- The handle of a bread maker pan: lifts it hot, then folds aside for baking.
- Datum: the swing axis; x along it from the pan's centre.
- Pivots: two upright plates, 0.8 mm thick, with inner faces at x = ±73.1 mm and 3.6 mm holes on the axis.
- Pan rim: a flat flange 5.7 mm below the axis, reaching 61.75 mm to either side. It may serve as the stop.
- Folded, the handle must turn with the pan inside a circle of 210 mm diameter, and fingers must get under it.
- Pull: 50 N at the middle, with no lasting bend and without slipping out of the plates.
- 180 °C, steam, washing.
- 50,000 a year.

One bent wire does the whole job. I use 3 mm stainless spring wire, type 301: the holes pass it with play, and it needs no coating.

Strength: 50 N at mid-span bends the wire with 25 N × 73.5 mm. Over 2.65 mm³ that is 690 MPa, and hard wire of this grade yields above 1,000.

Under that pull the legs draw inward by about 6.8 mm each: 5.6 mm from the load between the legs (50 × 137.6²/16EI × 72 mm), and 1.2 mm because the plates hold the wire 4.7 mm outside the legs (25 × 4.7 × (68.8 × 72 + 72²/2)/EI). The tips therefore stand 9 mm past the plates. The corners are also bent 4° open before fitting, so the ends press outward into the holes.

The crossbar lies 72 mm from the axis, about 9 mm beyond the flange when folded, which leaves room for fingertips. Its R24 corners keep the turning circle to 182 mm. The legs come to rest on the flange about 5° past level. Both ends are chamfered to enter the holes.

The model, in CadQuery:

```python
"""Bail."""

import cadquery as cq

WIRE_D, WIRE_CHAMFER, BAIL_HALF, BAIL_REACH, BAIL_R, HOOK_R, BAIL_TIP = 3, 0.4, 68.8, 72, 24, 6, 83

path = (
    cq.Workplane("XY")
    .moveTo(-BAIL_TIP, 0)
    .lineTo(-BAIL_HALF - HOOK_R, 0)
    .tangentArcPoint((-BAIL_HALF, -HOOK_R), relative=False)
    .lineTo(-BAIL_HALF, -BAIL_REACH + BAIL_R)
    .tangentArcPoint((-BAIL_HALF + BAIL_R, -BAIL_REACH), relative=False)
    .lineTo(BAIL_HALF - BAIL_R, -BAIL_REACH)
    .tangentArcPoint((BAIL_HALF, -BAIL_REACH + BAIL_R), relative=False)
    .lineTo(BAIL_HALF, -HOOK_R)
    .tangentArcPoint((BAIL_HALF + HOOK_R, 0), relative=False)
    .lineTo(BAIL_TIP, 0)
    .wire()
)

bail = (
    cq.Workplane("YZ", origin=(-BAIL_TIP, 0, 0))
    .circle(WIRE_D / 2)
    .sweep(path)
    .faces("%PLANE")
    .edges()
    .chamfer(WIRE_CHAMFER)
)

result = bail
```
